- Lower half of a small cellular tracker's case, which rides on a drone's back.
- Datum: the middle of its underside, z up.
- Lid: 37 x 56, corners 2.8, meets it at z 6 all round, with a step inside its rim for a bonded joint. The joint must keep out dust and splashes.
- Cell: 34 x 40 x 6.2, centre y −5, bonded to the floor.
- Board: 33.6 x 50 x 0.8, underside at z 8.4. Foam carries it over the cell only.
- Charging contacts stand on the board at x −14.4, y 19.2, and a dock presses on them from above.
- A sleeve grips the sides. Underneath, a rubber ring 22 x 40 is bonded on, with its 11 x 29 middle open.
- Radio waves must pass.
- A 20 g stop puts 7 N on the whole tracker.
- Make 500,000 a year.

Radio rules out metal, so this is a plain cup in PC-ABS, tough and easy to bond. It is injection moulded with a wall of about 1.2 mm. That leaves 34.4 mm inside for the 34 mm cell.

The rim carries a tongue 0.7 mm high, which is bonded into the step inside the lid's rim and closes the joint all round.

The board is held up by foam over the cell, but its rear end hangs free, just where the dock presses. Two posts rise from the floor to z 8.4 behind the cell, one of them directly under the contacts, so the push goes straight into the case.

Floor and walls meet in 0.6 mm inside and 1.8 mm outside, which keeps the wall even round the corner. The gate sits in the middle of the underside, within the rubber ring, where nobody sees it and nothing has to lie flat.

The part in build123d (millimetres):

```python
"""Tracker base."""

from build123d import *

DRAFT = 1
BOSS_D = 3.2
TRACKER_W, TRACKER_L, TRACKER_H, TRACKER_R = 37, 56, 12.9, 2.8
TRACKER_WALL = 1.2
TRACKER_SEAM = 6
TRACKER_INSIDE_R = TRACKER_WALL / 2  # where the walls meet the floor
CONTACT_X = -14.4
CONTACT_Y = 19.2
TRACKER_CELL = (34, 40, 6.2)
PAD_T = 1
TRACKER_BOARD_Z = TRACKER_WALL + TRACKER_CELL[2] + PAD_T


def level(z):
    return Plane.XY.offset(z)


def pads(width, length, radius, places, z0, z1, taper=DRAFT):
    """Rounded blocks, or round posts if length is None, that narrow from z0 toward z1."""
    with BuildPart() as part:
        with BuildSketch(level(z0)):
            with Locations(*places):
                Circle(width / 2) if length is None else RectangleRounded(width, length, radius) if radius else Rectangle(width, length)
        extrude(amount=z1 - z0, taper=taper)
    return part.part


def posts(diameter, places, z0, z1, taper=DRAFT):
    return pads(diameter, None, 0, places, z0, z1, taper)


def tracker_half(wall, z):
    return pads(TRACKER_W - 2 * wall, TRACKER_L - 2 * wall, TRACKER_R - wall, [(0, 0)], TRACKER_SEAM, z)


def tracker_tongue(play):
    """The base's lip, which is bonded into the lid all round."""
    inset = TRACKER_WALL / 2 + 0.05 - play
    return pads(TRACKER_W - 2 * inset, TRACKER_L - 2 * inset, TRACKER_R - inset, [(0, 0)], TRACKER_SEAM, TRACKER_SEAM + 0.7 + play, 3)


with BuildPart() as room:
    add(pads(TRACKER_W - 2 * TRACKER_WALL - 0.2, TRACKER_L - 2 * TRACKER_WALL - 0.2, TRACKER_R - TRACKER_WALL, [(0, 0)], TRACKER_WALL, TRACKER_H, -DRAFT))
    fillet(room.faces().sort_by(Axis.Z)[0].edges(), TRACKER_INSIDE_R)
with BuildPart() as base:
    add(tracker_half(0, 0))
    fillet(base.faces().sort_by(Axis.Z)[0].edges(), TRACKER_INSIDE_R + TRACKER_WALL)
    add(tracker_tongue(0))
    add(room.part, mode=Mode.SUBTRACT)
    add(posts(BOSS_D - 1, [(s * CONTACT_X, CONTACT_Y) for s in (1, -1)], TRACKER_BOARD_Z, TRACKER_WALL / 2, -DRAFT))  # they carry the board's rear end

result = base.part
```
